- Closes the tip of a robot's cantilevered beam and stops the slide that runs along it if the drive overruns.
- Datum: the beam's plain side face (x = 0) and underside (z = 0). The beam's end is 175 high and 30 thick, thinning to 10 above z = 112. It has M6 screw ports at x = 15, z = 8 and 102.
- The slide's leading edge is 12 thick, centred on x = 64, and spans z = 5 to 179. Above 179 the slide runs on past the beam's tip.
- Two urethane buffers, 20 mm across with M6 studs, must meet that edge, at least 26 apart so that they can bulge.
- The blow: 10 J, about 3 kN at its peak (estimate).
- Visible, within reach of hands. Yearly need: 300.

A single plate can be both lid and stop. It is 10 mm 6061-T6, laser-cut, tumbled so that no edge is sharp, and painted.

At 80 × 180 mm it covers the sawn end with 2 to 3 mm to spare and reaches out past the slide's edge. Its top stays at z = 178, 1 mm below the part of the slide that passes over it. The two outer corners are cut off by 14 mm.

The buffers screw into M6 threads at x = 64, z = 42 and 68. That centres them between the two fixing screws, which then share the blow equally.

The blow is well outside the screws, so it pries. About the plain face the levers are 64 and 15 mm, which turns 3 kN into about 12.8 kN, or 6.4 kN on each M6. That is the weak point: the screws must be fully tightened, and checked after a hard stop. Countersunk heads keep the outside flush.

CAD program (build123d, mm):

```python
"""Kick end cap.

x = 0 is the beam's plain side face and z = 0 its underside, but beam and slide lie at negative x here: 64 mm from the face is x = -64.
The beam ends at y = 850, and the cap lies on it.
"""

from collections import namedtuple
from build123d import *

UP = (0, 0, 1)
NOSE = (1, 0, 0)
FRONT = (0, 1, 0)
BACK = (0, -1, 0)
Screws = namedtuple("Screws", "code way spots")  # the way their heads look, and where they bear


def about(middle, half):
    return middle - half, middle + half


def facing(point, way, across=None):
    """The place at a point whose z looks that way."""
    return Location(Plane(point, x_dir=across, z_dir=way))


CLEARANCE = {3: 3.4, 4: 4.5, 5: 5.5, 6: 6.6, 8: 9, 12: 13.5}
COUNTERBORE = {3: 6.5, 4: 8, 5: 10, 6: 11}
BUFFER_PITCH = 26
KICK_Y = (-85, 850)
KICK_PORTS = [(-15, 8), (-15, 102)]
END_CAP_X, END_CAP_Z, END_CAP_T = (-78, 2), (-2, 178), 10
END_CAP_SCREWS = Screws("ISO10642 M6x25", FRONT, [(x, KICK_Y[1] + END_CAP_T, z) for x, z in KICK_PORTS])
KICK_BUFFER_X = -64
KICK_END_BUFFERS = [facing((KICK_BUFFER_X, KICK_Y[1], z), BACK, NOSE) for z in about(sum(z for _, z in KICK_PORTS) / 2, BUFFER_PITCH / 2)]  # the cap's two screws share their blow
CUT = Mode.SUBTRACT


def outline(corners):
    """A sketch through corners (u, v) or (u, v, radius)."""
    with BuildSketch() as sketch:
        Polygon(*[corner[:2] for corner in corners], align=None)
        for u, v, radius in (corner for corner in corners if len(corner) == 3):
            fillet(sketch.vertices().sort_by_distance((u, v, 0))[0], radius)
    return sketch.sketch


def pad(axis, shape, span, mode=Mode.ADD):
    """Extrudes corners or a sketch along an axis; they lie in (y, z), (x, z) or (x, y)."""
    plane, way = {"x": (Plane.YZ.offset(span[0]), NOSE), "y": (Plane.XZ.offset(-span[0]), FRONT), "z": (Plane.XY.offset(span[0]), UP)}[axis]
    extrude(plane * (outline(shape) if isinstance(shape, list) else shape), amount=span[1] - span[0], dir=way, mode=mode)


def turn(profile, mode=Mode.ADD):
    """Revolves corners (radius, z) about z."""
    revolve(Plane.XZ * outline(profile), Axis.Z, mode=mode)


def sink(places, profile):
    """Cuts a hole at each place; profile: (diameter, depth) down its -z."""
    with BuildPart() as tool:
        turn([(0, -profile[0][1]), *[(d / 2, -depth) for d, depth in profile], (0, -profile[-1][1])])
    with Locations(*places):
        add(tool.part, mode=CUT)


def sizes(code):
    """Standard, thread and length of a screw."""
    standard, size = code.split(" M")
    return standard, *map(int, size.split("x"))


def seats(screws, places=(Location(),)):
    return [place * facing(spot, screws.way) for place in places for spot in screws.spots]


def clear(screws, grip, places=(Location(),), sunk=0):
    """Clearance holes through the grip, countersunk for such a screw, or counterbored so deep."""
    standard, d, _ = sizes(screws.code)
    hole = CLEARANCE[d]
    if standard == "ISO10642":
        mouth = [(2.24 * d, 0), (hole, (2.24 * d - hole) / 2)]
    else:
        mouth = [(COUNTERBORE[d], -sunk), (COUNTERBORE[d], 0), (hole, 0)] if sunk else [(hole, 0)]
    sink(seats(screws, places), mouth + [(hole, grip)])


(left, right), (bottom, top), span = END_CAP_X, END_CAP_Z, (KICK_Y[1], KICK_Y[1] + END_CAP_T)
with BuildPart() as cap:
    pad("y", [(left + 14, bottom), (right, bottom, 3), (right, top, 3), (left + 14, top), (left, top - 14), (left, bottom + 14)], span)
    clear(END_CAP_SCREWS, END_CAP_T)
    sink(KICK_END_BUFFERS, [(6, 0), (6, END_CAP_T)])  # M6

result = cap.part
```
